Each flank of a hospital robot has an emergency stop button in a recess, so that passing carts don't strike it. The recess is a separate piece behind a painted steel cover 1.5 mm thick. From the button's axis, the cover's opening is a half circle of 34 mm radius to the rear and runs straight forward, 68 mm high, to the cover's edge 34 to 48 mm ahead. The next skin carries on there in the same plane. The button needs a 22.3 mm hole, has a 49 mm collar and stands 19 mm high; about 5 mm of it should stay proud. A steel plate with a 50 mm hole lies 18.3 mm behind the cover's outer face and can take a hard blow. Volume is 300 a year.

A deep pocket with a round end and a flat floor would need a press tool in steel or a mould in plastic. At 300 a year I print it from PA12 powder and paint it to match the cover.

The pocket floor lies 14 mm below the outer face, so the 19 mm button stands 5 mm proud. The floor is 4 mm thick and ends 0.3 mm short of the steel plate. A blow bends it by that much, and the plate then takes the load instead of the bond.

The walls are 2 mm thick and follow the opening's 34 mm radius. The pocket runs 52 mm forward, beyond the cover's edge, so the next skin hides its end. A flange 2 mm thick reaches 5 mm past the walls and gives the adhesive its area behind the cover. Round the 49 mm collar 9.5 mm stays free above and below.

The part in build123d (millimetres):

```python
"""Button cup. The pocket of a side stop button, bonded behind the cover; its x points forward.

The origin lies on the button's axis at the cover's inner face, 1.5 behind the outer one; z points outward.
"""

from build123d import *

DOWN = (Align.CENTER, Align.CENTER, Align.MAX)
SKIN = 1.5
CUP_R = 34
CUP_DEEP = 14
BUTTON_HOLE = 22.3
CUP_FLOOR = 4


def bore(d, depth, *places):
    """Round holes in the open part, each sunk along -z of its place."""
    with Locations(*places):
        Cylinder(d / 2, depth, align=DOWN, mode=Mode.SUBTRACT)


wall, reach = 2, 52
with BuildPart() as cup:
    for grow, depth in ((7, wall), (wall, CUP_DEEP - SKIN + CUP_FLOOR)):
        with BuildSketch():
            Circle(CUP_R + grow)
            Rectangle(reach + grow, 2 * (CUP_R + grow), align=(Align.MIN, Align.CENTER))
        extrude(amount=-depth)
    with BuildSketch():
        Circle(CUP_R)
        Rectangle(reach, 2 * CUP_R, align=(Align.MIN, Align.CENTER))
    extrude(amount=SKIN - CUP_DEEP, mode=Mode.SUBTRACT)
    bore(BUTTON_HOLE, 2 * CUP_DEEP, (0, 0, 0))

result = cup.part
```
